- Joins a robot's lower arm to its forearm and carries four motors; 1,000 a year.
- Datum: elbow axis = y, x along the forearm, z up.
- Elbow reducer: face y = 130, looking to +y; pilot Ø264, flange Ø324, sixteen M12 on Ø300. Its motor: face y = −40; pilot Ø114.3, four M12 on Ø200.
- Forearm: face x = 315, axis z = 225; pilot Ø190, twelve M12 on Ø242.
- Three wrist motors: face x = 180, at (y, z) = (−87, 175), (−59, 306), (74, 292); pilot Ø110, four M8 on Ø145. Their gears need Ø156 round the forearm axis and up to Ø72 round each motor's.
- Stop block: face y = 148, below the axis at radius 178; blow 67 kN.
- Service panel 196 × 132, facing forward, centred at y = −30, z = 0.
- Torque about y: 4,900 N m, peak 12,250.
- Within 295 of the axis, the lower arm sweeps past at y = 149, from 50° above +x round to 380°.
- Chips outside, grease inside.

The housing rides at the end of the lower arm, so its weight costs torque at the shoulder. I take aluminium A356, sand-cast, because the gear room, the reducer room and the service box all need cores.

The gearbox sits above and ahead of the reducer, and the whole forearm load has to cross that gap. A deep hollow box ties the two, with side walls of 16 and 18 mm, a roof that thins from 15 to 8 mm toward the gearbox, and 16 mm fillets where it meets the web and the gearbox. An outer tie reaches only y = 143, to let the lower arm pass.

The reducer's sixteen M12, at 60 kN each and friction of 0.12, hold 16 × 60 × 0.12 × 0.15 = 17 kN m, against a peak of 12.25. Their threads are 30 mm deep, as the metal is soft. For the stop's blow I ream six 12 mm dowel holes, 22 deep: 67,000 / (6 × 12 × 22) = 42 MPa.

The service box has a 20 mm vent in its floor and two 6.8 mm drains in its rear wall. Left open they would let chips in, as the forearm can turn them upward. So I call for stainless mesh with 0.5 mm openings, bonded over all three from outside: a 30 mm disc on the vent and a 20 mm one on each drain. It goes on after painting, so that paint doesn't fill it, and chips that settle on it can be brushed off. The 40 mm cable entry in the box's side lets chips in too: three 4.8 mm cables and an 8 mm air hose leave some 700 mm² open in its grommet's 32 mm bore. I ask the cabling's designer to replace it with a split grommet for the same 40 mm hole, with three holes of 4.8 mm and one of 8 mm.

The part in build123d (millimetres):

```python
"""Elbow housing."""

import functools
import math
from collections import namedtuple
from build123d import *

X, Y, Z = Vector(1, 0, 0), Vector(0, 1, 0), Vector(0, 0, 1)
CUT = Mode.SUBTRACT
FOREARM_RISE = 225
TRAVEL = {"J1": (-180, 180), "J2": (-60, 75), "J3": (-170, 57), "J4": (-360, 360), "J5": (-125, 125), "J6": (-360, 360)}  # J3 against the lower arm: 362 degrees in space
FOREARM = (0, FOREARM_RISE)
STOCK = 3
LEAD_IN = 0.5
CLAMPING_HOLE, RELIEF = 6.8, 5
PORT_THREAD = 13
GROOVE_WIDTH = 4
GROOVE_DEPTH = 2.3
PITCH = {3: 0.5, 4: 0.7, 5: 0.8, 6: 1, 8: 1.25, 10: 1.5, 12: 1.75, 16: 2, 20: 2.5, 24: 3, 30: 1.5}
TAP_DRILL = {3: 2.5, 4: 3.3, 5: 4.2, 6: 5, 8: 6.8, 10: 8.5, 12: 10.2, 16: 14, 20: 17.5, 24: 21}
MOTOR_SEAT = -40  # J2 and J3
J3_SEAT, ELBOW_FLANGE_R, ELBOW_FLANGE_FACE = 130, 192, 148
ELBOW_SIDE, ELBOW_FRONT = 132, 280
HAUNCH_Y, ELBOW_WEB = 0, -30
GEARBOX_R, GEARBOX_BACK, GEARBOX_FRONT = 141, 180, 315
WRIST_MOTOR_R, WRIST_MOTOR_ANGLES = 100, {"J4": 210, "J5": 126, "J6": 42}
SERVICE_PANEL = (-30, 0, 196, 132)  # y, z, wide, high
FOREARM_BOLT_R = 121
STOP_CIRCLE = 178
BLOCK_MIDDLE = 270
J3_DOG_ANGLE = BLOCK_MIDDLE - 180 - sum(TRAVEL["J3"]) / 2
ZERO_MARKS = {"J1": 0, "J2": 76, "J3": J3_DOG_ANGLE, "J4": 90, "J5": 90, "J6": 90}  # where the two marks of an axis meet at its zero
Gear = namedtuple("Gear", "module teeth wide bore")
PINIONS = {"J4": Gear(2, 24, 20, 22), "J5": Gear(2, 29, 20, 22), "J6": Gear(2, 34, 20, 22)}
WHEEL_X = {"J4": 256, "J5": 232, "J6": 206}
Reducer = namedtuple("Reducer", "flange thick body high pilot deep carrier face back bore bolt circle angles taps ratio")
CLUSTER_6, CLUSTER_5 = (-25, -15, -5, 5, 15, 25), (-24, -12, 0, 12, 24)


def spaced(count, first=0):
    return tuple(first + k * 360 / count for k in range(count))


def clustered(first, spread):
    return tuple(middle + angle for middle in spaced(3, first) for angle in spread)


REDUCERS = {
    "J1": Reducer(460, 24, 404, 76, 380, 22, 364, 86, -22, 150, 12, 216, spaced(16), ((16, 158, clustered(90, (-30, -18, -6, 6, 18, 30))),), 50),
    "J2": Reducer(410, 24, 356, 46, 340, 58, 310, 54, -58, 58, 12, 192, spaced(24, 7.5), ((12, 135, clustered(0, CLUSTER_6)), (16, 100, clustered(0, (-17, 0, 17)))), 235),
    "J3": Reducer(324, 24, 276, 40, 264, 70, 254, 48, -70, 58, 12, 150, spaced(16, 11.25), ((12, 113, clustered(30, CLUSTER_5)), (16, 80, clustered(30, (-21, 0, 21)))), 219),
    "J4": Reducer(244, 20, 206, 66, 190, 14, 176, 72, -14, 66, 8, 113, spaced(12), ((10, 72, spaced(12, 15)),), 53),
    "J5": Reducer(244, 20, 206, 58, 190, 5, 176, 64, 16, 40, 8, 113, tuple(a for a in spaced(24) if a % 45), ((10, 72, spaced(12, 15)),), 41),
    "J6": Reducer(216, 12, 182, 54, 168, 4, 156, 60, 0, 30, 8, 99, tuple(a for a in spaced(18, 10) if a % 180 not in (10, 170)), ((8, 66, tuple(a + b for a in spaced(6, 90)[1:] for b in (-9, 9))),), 31),
}
SEAL_R = {"J1": 199, "J2": 177, "J3": 137.5, "J4": 101.5, "J5": 101.5, "J6": 89, "motor": 61, "table": 141.5, "wrist": 56.5, "tube": 49, "hub": 66}
Motor = namedtuple("Motor", "square flange pilot circle bolt corner long cap cap_long shaft shaft_end screw")
MAIN_MOTOR = Motor(174, 16, 114.3, 200, 12, 85, 180, 160, 45, 32, 46, 8)
WRIST_MOTOR = Motor(130, 15, 110, 145, 8, 62, 200, 108, 40, 22, 34, 6)
STRAP_HOLES = 54
HOSE_CLAMP_HOLES = 37


def polar(r, angle, centre=(0, 0)):
    return centre[0] + r * math.cos(math.radians(angle)), centre[1] + r * math.sin(math.radians(angle))


def across(axis, level):
    """The sketch plane square to an axis; its coordinates are the other two, in the order x, y, z."""
    return Plane(axis * level, x_dir=Y if axis == X else X, z_dir=-Y if axis == Y else axis)


def spot(axis, level, place=(0, 0)):
    return across(axis, level).from_local_coords(tuple(place))


def spots(axis, level, places):
    return [spot(axis, level, place) for place in places]


def ring(axis, level, r, angles, centre=(0, 0)):
    return spots(axis, level, [polar(r, angle, centre) for angle in angles])


def corners(u, v, centre=(0, 0)):
    return [(centre[0] + a * u, centre[1] + b * v) for a, b in ((1, 1), (-1, 1), (-1, -1), (1, -1))]


def stand(at, out, toward=None):
    """The place of a piece whose z looks along out and whose x looks along toward."""
    return Plane(at, x_dir=toward or (Y if abs(out.X) > 0.9 else X - out * out.X), z_dir=out).location


def outline(points, radius=0):
    """A polygon through (u, v) or (u, v, corner radius)."""
    with BuildSketch() as sketch:
        turn = sum(a[0] * b[1] - b[0] * a[1] for a, b in zip(points, [*points[1:], points[0]]))
        Polygon(*[tuple(p[:2]) for p in (points if turn > 0 else points[::-1])], align=None)
        radii = {tuple(p[:2]): p[2] if len(p) > 2 else radius for p in points}
        for r in sorted(set(radii.values()) - {0}):
            fillet([v for v in sketch.vertices() if any(size == r and math.dist((v.X, v.Y), p) < 1e-6 for p, size in radii.items())], r)
    return sketch.sketch


def oblong(u0, u1, v0, v1, radius=0):
    return outline([(u0, v0), (u1, v0), (u1, v1), (u0, v1)], radius)


def circles(d, places=((0, 0),)):
    with BuildSketch() as sketch:
        with Locations(*[tuple(place) for place in places]):
            Circle(d / 2)
    return sketch.sketch


def prism(sketch, axis, start, end, mode=Mode.ADD, taper=0):
    extrude(across(axis, start) * sketch, abs(end - start), dir=axis if end > start else -axis, taper=taper, mode=mode)


def turned(profile, axis=Z, centre=(0, 0), mode=Mode.ADD):
    """Revolves a profile of (radius, place along the axis[, corner radius])."""
    origin, radial = spot(axis, 0, centre), -X if axis == Z else -Z
    revolve(Plane(origin, x_dir=radial, z_dir=radial.cross(axis)) * outline(profile), Axis(origin, axis), mode=mode)


def sleeve(bore, d, start, end, edge=0):
    """The profile of a plain ring with broken edges."""
    r0, r1 = bore / 2, d / 2
    if not edge:
        return [(r0, start), (r1, start), (r1, end), (r0, end)]
    inside = [(r0 + edge, end), (r0, end - edge), (r0, start + edge), (r0 + edge, start)] if bore else [(0, end), (0, start)]
    return [(r1 - edge, start), (r1, start + edge), (r1, end - edge), (r1 - edge, end), *inside]


Facing = namedtuple("Facing", "name at out d inner rise", defaults=(0, STOCK))
Pad = namedtuple("Pad", "name at out along long wide rise", defaults=(STOCK,))
Bore = namedtuple("Bore", "name at out d depth cored", defaults=(0,))
Groove = namedtuple("Groove", "name at out r")
Nosing = namedtuple("Nosing", "name at out d size")
Drilled = namedtuple("Drilled", "name points out d depth sink rise", defaults=(0, 0))
Tapped = namedtuple("Tapped", "name points out d depth drilled", defaults=(0,))
Reamed = namedtuple("Reamed", "name points out d depth")
KeySeat = namedtuple("KeySeat", "name at out along long wide depth")


def clamping_holes(points, out, depth, head):
    """For the screws that hold a casting while it is milled, with their heads sunk"""
    return [Drilled("clamping heads", points, out, head, RELIEF), Drilled("clamping holes", points, out, CLAMPING_HOLE, depth)]


def zero_mark(axis, level, r, angle, centre=(0, 0)):
    """A witness hole in a rim."""
    return Drilled("zero mark", ring(axis, level, r, [angle], centre), spot(axis, 0, polar(1, angle)), 3, 3)


def drill_size(cut):
    """Diameter and depth of the drill that opens a hole."""
    if isinstance(cut, Tapped):
        return TAP_DRILL[cut.d], cut.drilled or cut.depth + 3 * PITCH[cut.d]
    if isinstance(cut, Reamed):
        return (cut.d - 0.2, cut.depth + 0.5) if cut.d <= 13 else (cut.d - 0.5, cut.depth)
    return cut.d, cut.depth


def room_of(cut):
    """The metal that one feature takes away, about its own origin."""
    with BuildPart() as room:
        if isinstance(cut, Facing):
            turned(sleeve(cut.inner, cut.d, 0, cut.rise + 1))
        elif isinstance(cut, Pad):
            prism(outline(corners(cut.long / 2, cut.wide / 2), 10), Z, 0, cut.rise + 1)
        elif isinstance(cut, Bore):
            turned([(0, 0), (cut.d / 2 + LEAD_IN, 0), (cut.d / 2, -LEAD_IN), (cut.d / 2, -cut.depth), (0, -cut.depth)])
        elif isinstance(cut, Groove):
            turned(sleeve(2 * cut.r - GROOVE_WIDTH, 2 * cut.r + GROOVE_WIDTH, -GROOVE_DEPTH, 0))
        elif isinstance(cut, Nosing):
            turned([(cut.d / 2 - cut.size, 0), (cut.d / 2 + 1, 0), (cut.d / 2 + 1, -cut.size - 1)])
        elif isinstance(cut, KeySeat):
            with BuildSketch(Plane.XY.offset(1)):
                SlotOverall(cut.long, cut.wide)
            extrude(amount=-cut.depth - 1)
        else:
            d, depth = drill_size(cut)
            point = [(d / 2, -depth), (0, -depth - 0.3 * d)]
            if not isinstance(cut, Drilled):
                turned([(0, 1), (cut.d / 2, 1), (cut.d / 2, -cut.depth), (d / 2, -cut.depth), *(point if depth > cut.depth else point[1:])])
            elif cut.sink:
                turned([(0, cut.rise + 1), (cut.sink / 2, cut.rise + 1), (cut.sink / 2, 0), (d / 2, 0), *point])
            else:
                turned([(0, 1), (d / 2, 1), *point])
    return room.part.solid()


def machine(cuts):
    """Cuts a list of machined features from the piece that is being built."""
    rooms = []
    for cut in cuts:
        room = room_of(cut)
        rooms += [stand(at, cut.out, getattr(cut, "along", None)) * room for at in (cut.points if hasattr(cut, "points") else [cut.at])]
    if rooms:
        add(rooms, mode=CUT)


def reducer_seat(axis_name, axis, level, out, centre, cored, depth, thread, drilled=0):
    """Pilot bore, O-ring groove and bolt circle for a reducer's case."""
    unit, at = REDUCERS[axis_name], spot(axis, level, centre)
    return [
        Bore("reducer pilot", at, out, unit.pilot, depth, cored),
        Groove("reducer O-ring", at, out, SEAL_R[axis_name]),
        Tapped("reducer bolts", ring(axis, level, unit.circle, unit.angles, centre), out, unit.bolt, thread, drilled),
    ]


def motor_screws(motor, centre):
    return [polar(motor.circle / 2, angle, centre) for angle in spaced(4, 45)]


def motor_seat(motor, axis, level, out, centre, cored, thread, drilled):
    """The screws stand outside the O-ring, so their holes are blind."""
    at = spot(axis, level, centre)
    return [
        Bore("motor pilot", at, out, motor.pilot, 6, cored),
        Groove("motor O-ring", at, out, SEAL_R["motor"]),
        Tapped("motor screws", spots(axis, level, motor_screws(motor, centre)), out, motor.bolt, thread, drilled),
    ]


def tip_d(gear):
    return gear.module * (gear.teeth + 2)


def clamp_holes(place, spread=STRAP_HOLES, lift=0):
    return [(place * Pos(side * spread, 0, lift)).position for side in (1, -1)]


TIE_HOLES = 36
WRIST_MOTORS = {name: polar(WRIST_MOTOR_R, angle, FOREARM) for name, angle in WRIST_MOTOR_ANGLES.items()}
SERVICE_SCREWS = corners(SERVICE_PANEL[2] / 2 - 9, SERVICE_PANEL[3] / 2 - 10, SERVICE_PANEL[:2])
ELBOW_HOSE_CLAMP = stand((294, 30, 368), Z, Y)
BRACKET_X, BRACKET_SCREWS = 297, [(157, 228), (157, 252)]
GUARD_Z, GUARD_SCREWS = 196, [(-32, 120), (26, 120)]
ELBOW_TIE = stand((192, -72, 383), Z, Y)
ELBOW_NIPPLES = [stand((-168, 72, 0), -X), stand((226, -150, FOREARM_RISE), -Y)]
ELBOW_OUTLETS = [stand((226, 150, FOREARM_RISE), Y)]
BLOCK_DOWELS, BLOCK_DOWEL = [BLOCK_MIDDLE + side * angle for side in (1, -1) for angle in (7.5, 22.5, 35.5)], (12, 35, 22)  # pressed into block and flange, which are reamed together, they share the blow: diameter, length, depth in the flange
SERVICE_ENTRY, GROMMET_D, SERVICE_DRAINS = (215, 56), 40, [(-100, 40), (-100, -40)]


@functools.cache
def elbow_hollow():
    """The rooms for the J3 reducer, the wrist gears and the tool services"""
    with BuildPart() as room:
        prism(outline([(60, -138), (200, -122), (200, 76), (60, 76)], 12), Y, -18, ELBOW_SIDE - 26)
        prism(outline([(80, 0), (80, -18), (112, -18, 40), (164, 12 - ELBOW_SIDE), (180, 12 - ELBOW_SIDE), (180, 0)]), Z, -122, 76)
        prism(circles(20, SERVICE_DRAINS), X, 140, 164, CUT)
        prism(outline([(80, 40), (GEARBOX_BACK + 4, 40), (GEARBOX_BACK + 4, 206), (80, 148)], 14), Y, HAUNCH_Y + 16, ELBOW_SIDE - 32)
        prism(oblong(-ELBOW_SIDE + 12, ELBOW_SIDE - 12, 0, 160, 14), X, 200, ELBOW_FRONT - 14)
        turned([(0, -20), (116, -20), (116, 10), (154, 42, 20), (154, 96), (176, 96), (176, 150), (0, 150)], Y, mode=CUT)
        prism(circles(2 * GEARBOX_R, [FOREARM]), X, 170, ELBOW_FRONT, CUT)
        seat = J3_SEAT + STOCK
        turned([(0, 155), (160, 155), (160, seat), (129, seat), (129, 106), (136, 102), (136, 50, 10), (54, -12, 20), (54, MOTOR_SEAT - 5), (0, MOTOR_SEAT - 5)], Y)
        turned([(0, 203), (GEARBOX_R - 12, 203, 10), (GEARBOX_R - 12, 280, 10), (100, 280, 6), (92, 292), (92, GEARBOX_FRONT + 5), (0, GEARBOX_FRONT + 5)], X, FOREARM)
        for name, centre in WRIST_MOTORS.items():
            r = tip_d(PINIONS[name]) / 2 + 2
            turned([(0, 170), (52, 170), (52, 190), (r, 196), (r, WHEEL_X[name] + 24, 4), (0, WHEEL_X[name] + 24)], X, centre)
        prism(outline([(164, -124), (246, -115), (ELBOW_FRONT - 14, -95), (ELBOW_FRONT - 14, 78), (164, 78)], 10), Y, 12 - ELBOW_SIDE, ELBOW_SIDE - 12)
        prism(outline(corners(SERVICE_PANEL[2] / 2 - 18, SERVICE_PANEL[3] / 2 - 12, SERVICE_PANEL[:2]), 10), X, 250, ELBOW_FRONT + 5)
    return room.part


def elbow_housing_casting():
    with BuildPart() as housing:
        prism(outline([(150, -140), (252, -128, 14), (ELBOW_FRONT, -100, 14), (ELBOW_FRONT, 172, 12), (185, 172), (185, 92), (150, 92)]), Y, -ELBOW_SIDE, ELBOW_SIDE)
        fillet([e for e in housing.edges() if abs(e.center().Y) > ELBOW_SIDE - 1 and e.center().X > 190], 8)
        prism(outline([(0, -158), (200, -134), (200, 92), (0, 92)]), Y, ELBOW_WEB, ELBOW_SIDE - 14)
        ridge = [(204, 230), (GEARBOX_BACK - STOCK, 230), (GEARBOX_BACK - STOCK, 210, 20), (60, 156)]  # of a deep box that leads the gearbox's load into the hub
        prism(outline([(10, 60), (204, 60), *ridge, (10, 140)]), Y, HAUNCH_Y, ELBOW_SIDE - 14)
        prism(outline([(120, 116), (204, 160), *ridge]), Y, ELBOW_SIDE - 16, GEARBOX_R + 2)  # its tie from the hub's flange to the gearbox's wall
        prism(outline([(ELBOW_WEB, 80), (ELBOW_WEB, 92), (HAUNCH_Y, 92, 16), (HAUNCH_Y, 130), (20, 130), (20, 80)]), X, 70, 200)  # its fillets
        prism(outline([(120, 20), (120, HAUNCH_Y), (GEARBOX_BACK + 4, HAUNCH_Y, 16), (GEARBOX_BACK + 4, -17), (200, -17), (200, 20)]), Z, 88, 186)
        flare = [(70, -20), (70, ELBOW_WEB), (104, ELBOW_WEB, 30), (150, 10 - ELBOW_SIDE), (170, 10 - ELBOW_SIDE), (170, -20)]  # into the service box, clear of the J3 motor
        prism(outline(flare), Z, -136, 92)
        prism(outline([(110, 100), (110, ELBOW_SIDE - 14), (150, ELBOW_SIDE - 14, 12), (150, ELBOW_SIDE), (160, ELBOW_SIDE), (160, 100)]), Z, -136, 92)
        turned([(0, -10), (92, -10), (160, 38, 30), (166, 100, 10), (ELBOW_FLANGE_R, 108, 6), (ELBOW_FLANGE_R, ELBOW_FLANGE_FACE + STOCK, 5), (0, ELBOW_FLANGE_FACE + STOCK)], Y)
        prism(outline(corners(87, 87), 14), Y, MOTOR_SEAT - STOCK, 10)
        turned([(0, GEARBOX_BACK + 4), (GEARBOX_R + 6, GEARBOX_BACK + 4), (GEARBOX_R + 6, 240, 60), (GEARBOX_R, 284, 60), (GEARBOX_R, GEARBOX_FRONT + STOCK), (0, GEARBOX_FRONT + STOCK)], X, FOREARM)
        for centre in WRIST_MOTORS.values():
            prism(outline(corners(66, 66, centre), 14), X, GEARBOX_BACK - STOCK, GEARBOX_BACK + 24)
        prism(outline([(204, 96), (236, 96), (262, 124), (262, 160), (204, 160)], 6), Y, ELBOW_SIDE - 10, 164)  # lug
        prism(oblong(120, 170, 215, 265, 8), X, BRACKET_X - 14, BRACKET_X)
        extrude(Plane(ELBOW_HOSE_CLAMP) * oblong(-48, 48, -17, 17, 8), -34)
        extrude(Plane(ELBOW_TIE) * oblong(-46, 46, -10, 10, 6), -12)
        prism(oblong(-48, 42, 100, 137, 8), Z, 160, GUARD_Z)
        for place in ELBOW_NIPPLES + ELBOW_OUTLETS:
            extrude(Plane(place) * circles(24), -12)
        add(elbow_hollow(), mode=CUT)
    return housing.part


ELBOW_HOUSING_CUTS = [
    Facing("stop face", Y * ELBOW_FLANGE_FACE, Y, 2 * ELBOW_FLANGE_R + 6, 314),
    Bore("reducer recess", Y * ELBOW_FLANGE_FACE, Y, REDUCERS["J3"].flange + 2, ELBOW_FLANGE_FACE - J3_SEAT, 254),
    *reducer_seat("J3", Y, J3_SEAT, Y, (0, 0), 258, 28, 30),
    Tapped("stop positions", ring(Y, ELBOW_FLANGE_FACE, STOP_CIRCLE, spaced(24)), Y, 8, 21),
    Reamed("stop dowels", ring(Y, ELBOW_FLANGE_FACE, STOP_CIRCLE, BLOCK_DOWELS), Y, *BLOCK_DOWEL[::2]),
    zero_mark(Y, ELBOW_FLANGE_FACE - 7, ELBOW_FLANGE_R, ZERO_MARKS["J3"]),
    Pad("J3 motor face", Y * MOTOR_SEAT, -Y, X, 190, 190),
    *clamping_holes(ring(Y, ELBOW_FLANGE_FACE, STOP_CIRCLE, (75, 135, 225, 285)), Y, 47, 20),
    *motor_seat(MAIN_MOTOR, Y, MOTOR_SEAT, -Y, (0, 0), 108, 22, 27),
    Bore("service entry", spot(Y, -ELBOW_SIDE, SERVICE_ENTRY), -Y, GROMMET_D, 16),
    Facing("forearm face", spot(X, GEARBOX_FRONT, FOREARM), X, 2 * GEARBOX_R + 8, 176),
    Bore("forearm pilot", spot(X, GEARBOX_FRONT, FOREARM), X, 190, 27, 184),
    Groove("forearm O-ring", spot(X, GEARBOX_FRONT, FOREARM), X, SEAL_R["J4"]),
    Tapped("forearm bolts", ring(X, GEARBOX_FRONT, FOREARM_BOLT_R, spaced(12, 15), FOREARM), X, 12, 26, 29),
    *[Pad("wrist motor face", spot(X, GEARBOX_BACK, centre), -X, Y, 134, 134) for centre in WRIST_MOTORS.values()],
    *[cut for centre in WRIST_MOTORS.values() for cut in motor_seat(WRIST_MOTOR, X, GEARBOX_BACK, -X, centre, 104, 17, 19)],
    Tapped("service panel", spots(X, ELBOW_FRONT, SERVICE_SCREWS), X, 6, 17),
    Drilled("drains", spots(X, 164, SERVICE_DRAINS), X, CLAMPING_HOLE, 30),
    Drilled("vent", [Vector(232, 85, -132)], -Z, 20, 20),  # stainless mesh is bonded over vent and drains from outside, after painting
    Tapped("cable bracket", spots(X, BRACKET_X, BRACKET_SCREWS), X, 8, 17),
    Tapped("hose clamp", clamp_holes(ELBOW_HOSE_CLAMP, HOSE_CLAMP_HOLES), Z, 6, 12),
    Tapped("tie bridge", clamp_holes(ELBOW_TIE, TIE_HOLES), Z, 6, 10),
    *[Tapped("grease port", [place.position], Plane(place).z_dir, 10, PORT_THREAD, 40) for place in ELBOW_NIPPLES + ELBOW_OUTLETS],
    Tapped("motor guard", spots(Z, GUARD_Z, GUARD_SCREWS), Z, 6, 14),
]

with BuildPart() as housing:
    add(elbow_housing_casting())
    machine(ELBOW_HOUSING_CUTS)

result = housing.part
```
